Each of the three pawls in an indexing table swings on a pin that stands out from one side of a wall. One design serves all three.

- Walls: an iron deck 13 mm thick and a steel gear 18 mm thick. Both have a 10 mm hole, 11 mm long from the pawl's side, which then opens to 12.5 mm.
- Behind the deck lies a bearing washer, so nothing may stand out there.
- Pawl: 10 mm thick, bore 10 mm, with 0.2 mm of play at each face. It must turn freely and must not come off.
- Load: up to 2.3 kN across the pin, centred 5.9 mm from the wall, repeated about 2 million times a year.
- Greased. 900 a year.

The pin is a short cantilever under repeated load, with a pawl rubbing on it. That asks for a hard skin on a tough core: 16MnCr5, turned, case hardened and ground.

It bends most where it leaves the wall, so it has no shoulder there. The stem is 10.02 mm for a press fit and runs through a short taper into a journal of 9.96 mm. Stress at the wall is 2,300 × 5.9 / 97 = 140 MPa.

The only shoulder is a head, 12 mm across and 1.5 mm thick, at the end that carries no load. The pin is pressed in from behind until this head stops it, which also sets how far it stands out. In the deck the head lies 0.5 mm below the surface.

A groove 10.4 mm from the wall takes a clip that keeps the pawl on. It lies beyond the load.

The model, in build123d:

```python
"""Pawl pin. It is pressed in from behind, up to its head; its journal stands on z = 0."""

from build123d import *

LEAD = 0.5
PRESS = 0.02
SLIP = 0.04
PAWL_T = 10
PAWL_GAP = 0.2
PIN_D = 10
STEM_L = 11
PIN_L = 13
E_CLIP = (8, 16, 1)
PIN_HEAD_D = 12
PIN_HEAD_H = 1.5


def bevelled(corners):
    """The points of a turned section given as (radius, z) or (radius, z, chamfer)."""
    points = []
    for before, here, after in zip(corners[-1:] + corners[:-1], corners, corners[1:] + corners[:1]):
        at = Vector(here[:2])
        ends = [at + (Vector(o[:2]) - at).normalized() * here[2] for o in (before, after)] if len(here) > 2 else [at]
        points += [(p.X, p.Y) for p in ends]
    return points


def section(corners, plane=Plane.XZ):
    with BuildSketch(plane) as sketch:
        Polygon(*bevelled(corners), align=None)
    return sketch.sketch


def ring(inner, outer, z0, z1):
    return [(inner / 2, z0), (outer / 2, z0), (outer / 2, z1), (inner / 2, z1)]


PIN_GROOVE_Z, PIN_FOOT = PAWL_T + 2 * PAWL_GAP, -STEM_L - PIN_HEAD_H
STEM_FIT_D = PIN_D + PRESS
PIN_FIT_D = PIN_D - SLIP
PIN_SECTION = [(0, PIN_FOOT), (PIN_HEAD_D / 2, PIN_FOOT, 0.3), (PIN_HEAD_D / 2, -STEM_L), (STEM_FIT_D / 2, -STEM_L), (STEM_FIT_D / 2, -LEAD),
               (PIN_FIT_D / 2, 0), (PIN_FIT_D / 2, PIN_L, LEAD), (0, PIN_L)]

with BuildPart() as pin:
    revolve(section(PIN_SECTION), Axis.Z)
    revolve(section(ring(E_CLIP[0], 2 * PIN_D, PIN_GROOVE_Z, PIN_GROOVE_Z + E_CLIP[2] + 0.05)), Axis.Z, mode=Mode.SUBTRACT)

result = pin.part
```
